- Closes the belt drive in the side of a robot's forearm, next to the wrist.
- Datum: the wrist's bend axis on the forearm's flat rim; x runs toward the motor, z outward.
- Opening to close: 70 mm round the axis, running on to x = 268 and y = ±63. The rim round it is 10 to 18 mm wide. At x = 280 it ends at a step, where the forearm rises about 23 mm above it.
- Tapped M4 holes in the rim, 9 mm deep: four at radius 79, at 90°, 150°, 210° and 270°; others at (110, ±74), (205, ±70) and (273, ±36).
- Pulley end screws at x = 0 and x = 210 turn at up to 5,000 rpm and stand 10.5 mm above the rim.
- Splashes and grinding dust, IP54; knocks from workpieces, but no working load.
- 400 a year.

A domed cover of 366 × 174 mm would need a press tool in sheet. At 400 a year a sand casting in A356 is the simpler way, and with no working load it needs no heat treatment.

The outline is a taut band: 87 mm round the wrist axis, and two 40 mm corners at the motor end. It is cast crown up over one core, and only the rim, the screw holes and their counterbores are machined. The rim is bedded in liquid gasket, in an unbroken bead inside the screw holes, which keeps out dust and splashes.

The inside is 23 mm deep, which leaves 12.5 mm over the turning end screws. The crown is 5 mm thick, with a 12 mm radius round its edge.

The side wall is thicker, because the ten screws stand in it. Counterbores of Ø10 sink their heads to 7.5 mm above the rim, so M4 × 14 screws reach 6.5 mm into the forearm. At least 3 mm of wall stays between each counterbore and the inside.

The part in FreeCAD (millimetres):

```python
"""Belt cover."""

import math
import FreeCAD as App
import Part
from FreeCAD import Vector

STOCK = 3
CLEAR = {3: 3.4, 4: 4.5, 5: 5.5, 6: 6.6, 8: 9, 10: 11, 12: 13.5, 16: 17.5}
CHEEK_R = 88
BELT_RIM_Y = 128
BELT_COVER_Y = 156
BELT_END_X = 280


def polar(r, angle):
    return r * math.cos(math.radians(angle)), r * math.sin(math.radians(angle))


def band(z, *circles):
    """The outline of a taut band round circles (x, y, r) in anticlockwise order."""
    ways = []
    for (x0, y0, r0), (x1, y1, r1) in zip(circles, [*circles[1:], circles[0]]):
        ways.append(math.atan2(y1 - y0, x1 - x0) - math.acos((r0 - r1) / math.hypot(x1 - x0, y1 - y0)))
    arcs = []
    for (x, y, r), a, b in zip(circles, [ways[-1], *ways], ways):
        a %= math.tau
        b = a + (b - a) % math.tau
        start = Vector(x + r * math.cos(a), y + r * math.sin(a), z)
        end = Vector(x + r * math.cos(b), y + r * math.sin(b), z)
        arcs.append((Part.Circle(Vector(x, y, z), Vector(0, 0, 1), r).toShape(a, b), start, end))
    edges = []
    for (arc, _, end), (_, start, _) in zip(arcs, [*arcs[1:], arcs[0]]):
        edges += [arc, Part.LineSegment(end, start).toShape()]
    return Part.Wire(edges)


COVER_SCREWS = (*(polar(CHEEK_R - 9, a) for a in (90, 150, 210, 270)), (110, 74), (110, -74), (205, 70), (205, -70), (BELT_END_X - 7, 36), (BELT_END_X - 7, -36))


def cover_band(inset, z):
    return band(z, (BELT_END_X - 41, 39, 40 - inset), (0, 0, CHEEK_R - 1 - inset), (BELT_END_X - 41, -39, 40 - inset))


def raised(z, inset, height, taper):
    """A cover band raised from z, its walls leaning in by the taper."""
    lean = height * math.tan(math.radians(taper))
    return Part.makeLoft([cover_band(inset, z), cover_band(inset + lean, z + height)], True, True)


def round_top(shape, z, radius):
    return shape.makeFillet(radius, [e for e in shape.Edges if e.CenterOfMass.z > z - 0.01])


def belt_cover_outside():
    # the stock below z = 0 is milled off the rim
    rim = raised(0, STOCK * math.tan(math.radians(2)), 8, 2)
    top = BELT_COVER_Y - BELT_RIM_Y
    crown = round_top(raised(8, 7, top - 8, 20), top, 12)
    return rim.fuse(crown).removeSplitter()


def belt_cover_room():
    top = BELT_COVER_Y - BELT_RIM_Y - 5
    return round_top(raised(-20, 15, top + 20, 7), top, 6)


screws = [Part.makeCylinder(CLEAR[4] / 2, 12.5, Vector(x, y, -0.5)) for x, y in COVER_SCREWS]
counterbores = [Part.makeCylinder(5, 21, Vector(x, y, 7.5)) for x, y in COVER_SCREWS]

result = belt_cover_outside().cut(belt_cover_room())
for tool in screws + counterbores:
    result = result.cut(tool)

Part.show(result)
```
